Three fingers of a robot hand end in the same tip, and this is its outer plate, on the nail side. Fifteen a year are needed.

Put the origin on the last joint's axis, with x to the fingertip and z = 0 in the middle of a 2 mm elastic strip. The strip is hinge and core in one. It is 18.5 mm wide, with 2.4 mm holes at x = 4.3, y = ±6.5, and has to be held between your plate and a rigid pad below, which ends at x = 17.5. The pad has 2.8 mm holes under these two, the one at y = 6.5 drawn out to 3.1 mm along y; they are whole down to z = −2.8, where the pad's bevel cuts into them. Strip and pad share a window, 12.3 mm wide, from x = 7.3 to a round end at x = 15.1; keep it open.

The plate of the segment before ends at x = −0.25, and the two must not touch when the finger is straight.

Two ends of a 0.5 mm line come up through strip and pad at x = 4.7, y = ±1.7, and finish on your part. Together they pull 45 N towards the pad. The hand works indoors.

The line ends here, so the plate has to take 22.5 N from each end. It is 3 mm of ABS, with two 1.6 mm holes through which the ends pass to be knotted to each other on top, across the 1.8 mm of plate between the holes. A plain knot in one end alone is only about 1.5 mm thick and could slip through. Their pull presses the plate onto strip and pad and does not peel it off.

Two 2.4 mm pegs go through the strip's holes and 1.8 mm into the pad, where they are glued. They pin the strip, so it needs no cement of its own. Printed with the outer face down, the pegs stand upright and need no support.

The plate starts 0.25 mm past the joint's axis. That leaves 0.5 mm to the plate before it when the finger is straight, and the two meet as a stop if it is bent back further. The fingertip's corners are rounded to 4.5 mm and the outer edge has a 0.5 mm chamfer. The window leaves a rim of 2.4 mm at the end and 3.1 mm at the sides.

CAD program (FreeCAD, mm):

```python
"""Tip back."""

import math

import FreeCAD as App
import Part
from FreeCAD import Vector

CORE_T = 2
BACK_T = 3
CORE_Z, BACK_Z = CORE_T / 2, CORE_T / 2 + BACK_T
SEAM = 0.25
BRIDGE = 7
PEG_D = 2.4
PEG_EDGE = 2.75
RAIL = 3.1
PEG_END = -2.8
LINE_D = 0.5
KNOT_D = 1.6
KNOT_Y = 1.7
PIN_D = 1.5
TIP_PIN = 0.3
LINE_R = (PIN_D + LINE_D) / 2
FINGER = dict(width=18.5, curl=8, bevel=45, bridge=BRIDGE, pad=-7, peg=4.3, pin=(5.4, -3.2))
THUMB = dict(width=17, curl=13, bevel=50, bridge=8.5, pad=-6.5, peg=4.9, pin=(6.7, -3.5))
TIP_R, TIP_RIM = 4.5, 2.4
SEGMENTS = {"Index": 30, "Middle": 33, "Ring": 28, "Little": 17.5, "Second": 23, "Long second": 25, "Tip": 17.5, "Little tip": 12, "Thumb": 21, "Thumb tip": 28.5}


def turned(*profile):
    """A solid of revolution about z through (diameter, z) points."""
    points = [Vector(d / 2, 0, z) for d, z in profile]
    face = Part.Face(Part.makePolygon(points + points[:1]))
    return face.revolve(Vector(0, 0, 0), Vector(0, 0, 1), 360)


def rod(d, z0, z1):
    return Part.makeCylinder(d / 2, abs(z1 - z0), Vector(0, 0, min(z0, z1)))


def style(segment):
    return THUMB if segment.startswith("Thumb") else FINGER


def is_tip(segment):
    return segment.lower().endswith("tip")


def joint_pegs(sizes, x):
    return [(x, side * (sizes["width"] / 2 - PEG_EDGE)) for side in (-1, 1)]


def segment_pegs(segment):
    sizes = style(segment)
    return joint_pegs(sizes, sizes["peg"]) + ([] if is_tip(segment) else joint_pegs(sizes, SEGMENTS[segment] - sizes["peg"]))


def tendon_pins(segment):
    """(x, z) of the steel pins that lie across the pad below; the line runs between them and the strip."""
    x, z = style(segment)["pin"]
    return [(x + TIP_PIN, z)] if is_tip(segment) else [(x, z), (SEGMENTS[segment] - x, z)]


def knot_holes(segment):
    return [(tendon_pins(segment)[0][0] - LINE_R, side * KNOT_Y) for side in (-1, 1)] if is_tip(segment) else []


def segment_plan(segment, start, end):
    """Outline with its window; a tip is rounded."""
    sizes, length = style(segment), SEGMENTS[segment]
    wide = sizes["width"] - 2 * RAIL
    w, h = sizes["width"] / 2, wide / 2
    if is_tip(segment):
        x0, x1 = sizes["bridge"] + TIP_PIN, length - TIP_RIM - h
        sides = Part.makePolygon([Vector(x1, h, 0), Vector(x0, h, 0), Vector(x0, -h, 0), Vector(x1, -h, 0)])
        arc = Part.Arc(Vector(x1, -h, 0), Vector(x1 + h, 0, 0), Vector(x1, h, 0))
        window = Part.Face(Part.Wire(sides.Edges + [arc.toShape()]))

        xc, yc = end - TIP_R, w - TIP_R
        m = TIP_R * math.sqrt(0.5)
        sides = Part.makePolygon([Vector(xc, w, 0), Vector(start, w, 0), Vector(start, -w, 0), Vector(xc, -w, 0)])
        front = [
            Part.Arc(Vector(xc, -w, 0), Vector(xc + m, -yc - m, 0), Vector(end, -yc, 0)),
            Part.LineSegment(Vector(end, -yc, 0), Vector(end, yc, 0)),
            Part.Arc(Vector(end, yc, 0), Vector(xc + m, yc + m, 0), Vector(xc, w, 0)),
        ]
        plan = Part.Face(Part.Wire(sides.Edges + [curve.toShape() for curve in front]))
    else:
        window = Part.makePlane(length - 2 * sizes["bridge"], wide, Vector(sizes["bridge"], -h, 0))
        plan = Part.makePlane(end - start, sizes["width"], Vector(start, -w, 0))
    return plan.cut(window).Faces[0]


def peg(end=PEG_END):
    return turned((0, CORE_Z), (PEG_D, CORE_Z), (PEG_D, end + 0.3), (PEG_D - 0.6, end), (0, end))


segment = "Tip"

plan = segment_plan(segment, SEAM, SEGMENTS[segment] - SEAM * (not is_tip(segment)))
part = plan.translated(Vector(0, 0, CORE_Z)).extrude(Vector(0, 0, BACK_T))
top = max(part.Faces, key=lambda f: f.CenterOfMass.z)
part = part.makeChamfer(0.5, top.OuterWire.Edges)
part = part.fuse([peg().translated(Vector(x, y, 0)) for x, y in segment_pegs(segment)]).removeSplitter()
for x, y in knot_holes(segment):
    part = part.cut(rod(KNOT_D, 0, BACK_Z).translated(Vector(x, y, 0)))

result = part
Part.show(result)
```
